A camera inside a small underwater robot looks out through the front end of its round hull. This part closes that end and must stay clear to look through.

- Hull flange: flat face, 165 mm outside, 135 mm opening.
- Seal: an O-ring of 2 mm cord lies in a groove in that face, between 137.6 and 143.2 mm diameter.
- Threads in the flange: ten M4, 9.2 deep, equally spaced on a 151 mm circle, the first at the top.
- Load: 0.2 MPa from outside, for hours at a time, at 20 m depth.
- Fresh and sea water, sunlight on deck.
- The part must not stand out beyond the flange's edge.
- 20 a year.

The pressure and the need for a clear view settle this part. I choose cast acrylic sheet and a plain flat disc, which leaves the flange's groove to do the sealing.

Supported at about 140 mm diameter, the plate sees 1.26 × 0.2 × (70/t)². At 10 mm thickness that is 12.3 MPa, more than I want in acrylic under long load. At 12 mm it is 8.6 MPa, and the middle bows in by about 0.6 mm. So it is 12 thick.

The disc is 165 across, flush with the flange. Ten 4.5 mm holes lie on the 151 circle, which leaves 4.7 mm of material to the edge. The outline is laser-cut. The holes are drilled instead, because a laser leaves stress in acrylic, and the screws would load it just there.

The model, in CadQuery:

```python
"""Window."""

import cadquery as cq

CAP_D, CAP_T = 165, 12
CAP_PCD, CAP_SCREWS = 151, 10
CLEAR = {2.2: 2.5, 3: 3.4, 4: 4.5, 6: 6.6}

result = (
    cq.Workplane("XY")
    .circle(CAP_D / 2)
    .polarArray(CAP_PCD / 2, 90, 360, CAP_SCREWS)
    .circle(CLEAR[4] / 2)
    .extrude(CAP_T)
)
```
